Inside a crawler's camera head, one piece has to hold everything that serves the rotating joint. Coordinates (across, up) are from the joint's axis, seen from behind, in mm.

In front: four posts with M3 threads at (±16, −26) and (±14, 27); a clutch sleeve for a gear motor that stands behind, on the motor's axis at (0, −26), with 9 mm pilot and three M2 screws on a 17 mm circle, one straight below; a slip ring at (0, 0), body 12.4, two M2.5 screws at (±9.5, 0).

Behind: posts for a circuit board, with M3 studs, at (±18.5, −6) and (0, 24). A sensor with M5 x 0.5 thread passes through at (−11, −11).

Two lamp wires pass on each side, 23.7 out, at heights 0.5 and 10.5. The room is a slot 51 wide and 76 high with round ends. Gear force 56 N; dry air. 60 a year.

Everything here stands on two parallel faces, so a flat plate does it: 6061 sheet, 3.04 mm thick, laser-cut and then drilled in a jig. The jig matters most for the motor's place among the post holes, on which the gears' mesh depends. It cannot set the mesh alone: the post holes are 3.4 mm for M3 screws and let the plate shift 0.2 mm each way. So before these screws are tightened, the plate is moved until the gears turn freely with a little play.

The outline follows the room with 0.5 mm to spare all round, 50 x 75 mm with round ends. A half-round notch of 9 mm radius in each long side lets the lamp wires by.

The motor's pilot sits in a 9.1 mm hole and the slip ring in one of 12.6. What is screwed on from one side gets threads in the plate itself: M2.5 for the slip ring, M3 for the board's posts and M5 x 0.5 for the sensor, which can so be set to its gap. The sheet gives the M3 and M5 threads six turns, enough for these small loads.

CAD program (CadQuery, mm):

```python
"""Rotate motor plate."""

import cadquery as cq

BOTH = (1, -1)
CLEARANCE = {2: 2.4, 3: 3.4}
SHEET = 3.04

PINION_TEETH = 18
ROTATE_TEETH = 34
ROTATE_MOTOR_Y = -(PINION_TEETH + ROTATE_TEETH) / 2
POSTS, BOARD_POSTS = [(s * x, y) for x, y in ((16, -26), (14, 27)) for s in BOTH], [(18.5, -6), (-18.5, -6), (0, 24)]
INDEX_AT = (-11, -11)
SLIP_RING_SCREWS, WIRE_NOTCHES = [(9.5, 0), (-9.5, 0)], [(s * 25, 8) for s in BOTH]

plate = (
    cq.Workplane("XY")
    .slot2D(75, 50, 90)
    .extrude(SHEET)
    .pushPoints(WIRE_NOTCHES)
    .circle(9)
    .cutThruAll()
)

plate = (
    plate.faces(">Z")
    .workplane(origin=(0, 0, SHEET))
    .pushPoints([(0, ROTATE_MOTOR_Y)])
    .hole(9.1)
    .pushPoints([(0, 0)])
    .hole(12.6)
    .pushPoints(POSTS)
    .hole(CLEARANCE[3])
    .pushPoints(SLIP_RING_SCREWS)
    .hole(2.5)
    .pushPoints(BOARD_POSTS)
    .hole(3)
    .pushPoints([INDEX_AT])
    .hole(5)
    .center(0, ROTATE_MOTOR_Y)
    .polarArray(8.5, -90, 360, 3)
    .hole(CLEARANCE[2])
)

result = plate
```
